- Rear lid of a servo motor, through which all of its power and signals pass.
- It closes an end shield with a 78 mm mouth and a 96 mm outside. Four M4 screws on an 88 mm circle, at 45 degrees to the vertical, clamp both to the motor.
- Power socket, shell size 28: body hole 42 mm, flange 50.8 mm square, four M3 screws at 39.7 mm square, stem 12 mm. Its coupling nut is 48.5 mm across. The motor is earthed through its shell.
- Signal socket: stem M16x1.5, 8 mm long, hexagon 18 mm, coupling nut 16 mm.
- Both are fitted from outside and wired before the lid goes on. Both plugs are worked by hand.
- Warm, dusty air.
- 100 a year.

Fitting both sockets on a 96 mm disc is the real task. The power socket's flange alone takes 50.8 mm, so it can't stay in the middle. I move it 13 mm up and put the signal socket 27 mm down. That leaves 11 mm of metal between the two holes, and about 8 mm between the coupling nuts. That is tight, but each nut can be gripped from its outer side.

The flange's upper corners then reach 46 mm from the centre at most, still on the disc, and its sides miss the M4 screw heads.

The lid is 10 mm thick. The M3 threads can be blind, 7.5 mm deep, so no chips or dust get into the wiring. The signal socket screws straight into the metal.

It is turned from 6061 bar, then milled and tapped for the sockets. A 2 mm spigot of 77.9 mm centres it in the shield's mouth. With its contact faces masked from the anodising, the lid also carries the earth from the power socket's shell to the motor.

CAD program (CadQuery, mm):

```python
"""Motor lid."""

from math import radians, tan
import cadquery as cq

PITCH = {3: 0.5, 4: 0.7, 5: 0.8, 6: 1.0, 8: 1.25, 10: 1.5, 12: 1.75, 16: 2.0}
TAP_DRILL = {3: 2.5, 4: 3.3, 5: 4.2, 6: 5.0, 8: 6.8, 10: 8.5, 12: 10.2}
CLEAR = {3: 3.4, 4: 4.5, 5: 5.5, 6: 6.6, 8: 9.0, 10: 11.0, 12: 13.0}
DRILL_POINT = 140
BODY_D = 96
SHIELD_ROOM_D = 78
SHIELD_SCREWS = 4
SHIELD_SCREW_R = 44
SHIELD_SCREW_ANGLE = 45
MOTOR_LID_T = 10
POWER_Y = 13
POWER_HOLE_D = 42
POWER_SCREW_PITCH = 39.7
POWER_SCREW_DEPTH = 7.5
SIGNAL_THREAD = (16, 1.5)
SIGNAL_Y = -27


def point_length(d):
    return d / 2 / tan(radians(DRILL_POINT / 2))


def core_depth(m, depth):
    """How deep the core hole of a blind thread goes."""
    return depth + 1.5 * PITCH[m] + 0.25


def blind_hole(d, depth, core_d, core):
    """A hole down from the origin, over a narrower core hole that ends in the drill's point."""
    outline = [
        (0, -core - point_length(core_d)),
        (core_d / 2, -core),
        (core_d / 2, -depth),
        (d / 2, -depth),
        (d / 2, 0),
        (0, 0),
    ]
    return cq.Workplane("XZ").polyline(outline).close().revolve(360, (0, 0), (0, 1))


def tapped_hole(m, depth):
    return blind_hole(m, depth, TAP_DRILL[m], core_depth(m, depth))


def make_motor_lid():
    spigot = (
        cq.Workplane("XY")
        .circle((SHIELD_ROOM_D - 0.1) / 2)
        .extrude(-2)
        .faces("<Z")
        .edges()
        .chamfer(0.5)
    )
    lid = (
        cq.Workplane("XY")
        .circle(BODY_D / 2)
        .extrude(MOTOR_LID_T)
        .faces("<Z or >Z")
        .edges()
        .chamfer(0.5)
        .union(spigot)
    )
    lid = (
        lid.faces(">Z")
        .workplane(origin=(0, 0, MOTOR_LID_T))
        .polarArray(SHIELD_SCREW_R, SHIELD_SCREW_ANGLE, 360, SHIELD_SCREWS)
        .hole(CLEAR[4])
        .pushPoints([(0, POWER_Y)])
        .hole(POWER_HOLE_D)
        .pushPoints([(0, SIGNAL_Y)])
        .hole(SIGNAL_THREAD[0])
    )
    power_screws = (
        cq.Workplane("XY", origin=(0, POWER_Y, MOTOR_LID_T))
        .rarray(POWER_SCREW_PITCH, POWER_SCREW_PITCH, 2, 2)
        .eachpoint(tapped_hole(3, POWER_SCREW_DEPTH).val())
    )
    return lid.cut(power_screws)


result = make_motor_lid()
```
